Please design the layer that makes up the outer ring of a small motor's stator core. The ring closes the magnetic path behind twelve teeth and seats the core in its housing.

From the motor's axis: the teeth stand 30° apart, 2.6 mm wide, with tips at 17.505 radius. Coil formers between ring and tooth roots have flat tops 17.1 from the axis and 8.4 wide, one centred on each tooth. The housing is aluminium, bored 38 JS6, and its wall may be stressed to 180 MPa. It has a groove 2.8 wide reaching 20 radius, in line with one tooth.

The ring slides on lengthwise at 160 °C, and must grip the tooth tips when cold. It must stay tight in the housing at room temperature and pass on 0.95 N m. The field alternates at up to 333 Hz. A motor takes 104 layers, so 5.2 million a year.

An alternating field at 333 Hz calls for thin electrical steel, here M270-35A at 0.35 mm. Over five million a year means a stamping die.

The outside is 38.05 ± 0.035 mm. Against the bore's limits it is 0.007 to 0.093 tight, and a rigid ring would stress the housing to an average of about 0.093/38 × 70,000 = 171 MPa.

The window is a twelve-sided polygon with flats 17.2 from the axis, 0.1 clear of the formers. A notch in each flat reaches 17.5, so each tooth tip is gripped by 0.005 when cold. The notch is 2.64 wide, which leaves the tooth 0.02 a side.

The ring is thinnest at the polygon's corners, about 1.2 mm. A key 2.4 wide, reaching 19.7 radius, stands behind one tooth. It has 0.2 mm a side in the groove and carries the torque if the fit slips.

CAD program (CadQuery, mm):

```python
"""Yoke lamination."""

import math

import cadquery as cq

STATOR_BORE = 38
TEETH = 12
SHEET = 0.35
TOOTH_WIDE = 2.6
TOOTH_TIP = 17.5
YOKE_FLAT = 17.2
YOKE_D = STATOR_BORE + 0.05  # shrunk and bonded into the frame
YOKE_KEY_WIDE, YOKE_KEY_TIP = 2.4, 19.7
TOOTH_PLAY = 0.04  # across its notch
PUNCH_R = 0.2
SLOT_PITCH = 360 / TEETH


def yoke_outline():
    """A key enters the frame's groove."""
    key = (
        cq.Workplane("XY")
        .box(YOKE_KEY_TIP, YOKE_KEY_WIDE, SHEET, centered=(False, True, False))
        .edges("|Z")
        .fillet(2 * PUNCH_R)
    )
    return cq.Workplane("XY").circle(YOKE_D / 2).extrude(SHEET).union(key)


def yoke_window():
    """A flat for each bobbin, and in it a notch for the tooth's tip."""
    window = (
        cq.Workplane("XY")
        .transformed(rotate=(0, 0, SLOT_PITCH / 2))
        .polygon(TEETH, 2 * YOKE_FLAT / math.cos(math.pi / TEETH))
        .extrude(SHEET)
        .edges("|Z")
        .fillet(2 * PUNCH_R)
    )
    notch = (
        cq.Workplane("XY")
        .box(TOOTH_TIP, TOOTH_WIDE + TOOTH_PLAY, SHEET, centered=(False, True, False))
        .edges("|Z")
        .fillet(PUNCH_R / 2)
    )
    for i in range(TEETH):
        window = window.union(notch.rotate((0, 0, 0), (0, 0, 1), i * SLOT_PITCH))
    return window


result = yoke_outline().cut(yoke_window())
```
